- Seals a polished 52 mm steel ball against a pipe end, one on each side of the ball.
- Measured from the pipe end's flat face, with the valve bolted up: ball centre at 22.25 mm; pocket 54 mm across and 5.25 mm deep.
- The line's 32 mm bore must stay clear.
- Bolting up should load the ball only lightly, some hundreds of newtons, despite tolerances of a tenth or so, or the valve turns too hard.
- Line pressure of 40 bar pushes the ball onto the downstream side with up to 4.6 kN. On the upstream side, pressure must be able to pass between line and pocket.
- Water, oil, nitrogen and steam to 150 °C; no lubricant.
- Quantity: 6,000 a year.

A dry seal that turns under load and sees steam points to PTFE, turned from tube.

The ring is 53.9 mm outside, 32 mm inside and 5 mm thick, so it keeps 0.25 mm of axial room in its pocket. Its face is a sphere of 26 mm radius struck 22.5 mm from the back. The ball sits at 22.25 mm, so bolting up presses it in by 0.25 mm.

Solid PTFE would answer that with a high force. The back is therefore hollowed: 0.8 mm deep at the bore, running out at 48 mm diameter. The lip bends back into this space, and the preload is estimated at 500 N, still to be tested.

The ball bears on a band from 16 to 19.2 mm radius: 4,600 N / 357 mm² = 13 MPa. That is high for warm PTFE, so creep needs a test.

Four notches of 1 mm radius in the rim let pressure past the upstream ring.

The model, in build123d:

```python
"""Seat."""

from build123d import *

PLAY = 0.1  # comes off the shaft
PORT = 32
BALL_D = 52
BODY_L = 45
SEAT_D = 54
SEAT_T = 5
SEAT_RELIEF = (48, 0.8)
SEAT_NOTCHES, SEAT_NOTCH_D = 4, 2
UP = (Align.CENTER, Align.CENTER, Align.MIN)


def turned(*outline):
    """A solid of revolution about z, from (radius, z) corners."""
    with BuildPart() as part:
        with BuildSketch(Plane.XZ):
            Polygon(*outline, align=None)
        revolve(axis=Axis.Z)
    return part.part


def ring(outside, inside, height, z=0):
    return turned((inside / 2, z), (outside / 2, z), (outside / 2, z + height), (inside / 2, z + height))


with BuildPart() as seat:
    add(ring(SEAT_D - PLAY, PORT, SEAT_T))
    with Locations((0, 0, BODY_L / 2)):
        Sphere(BALL_D / 2, mode=Mode.SUBTRACT)
    Cone(SEAT_RELIEF[0] / 2, PORT / 2, SEAT_RELIEF[1], align=UP, mode=Mode.SUBTRACT)
    with PolarLocations(SEAT_D / 2, SEAT_NOTCHES, 45):
        Cylinder(SEAT_NOTCH_D / 2, SEAT_T, align=UP, mode=Mode.SUBTRACT)

result = seat.part
```
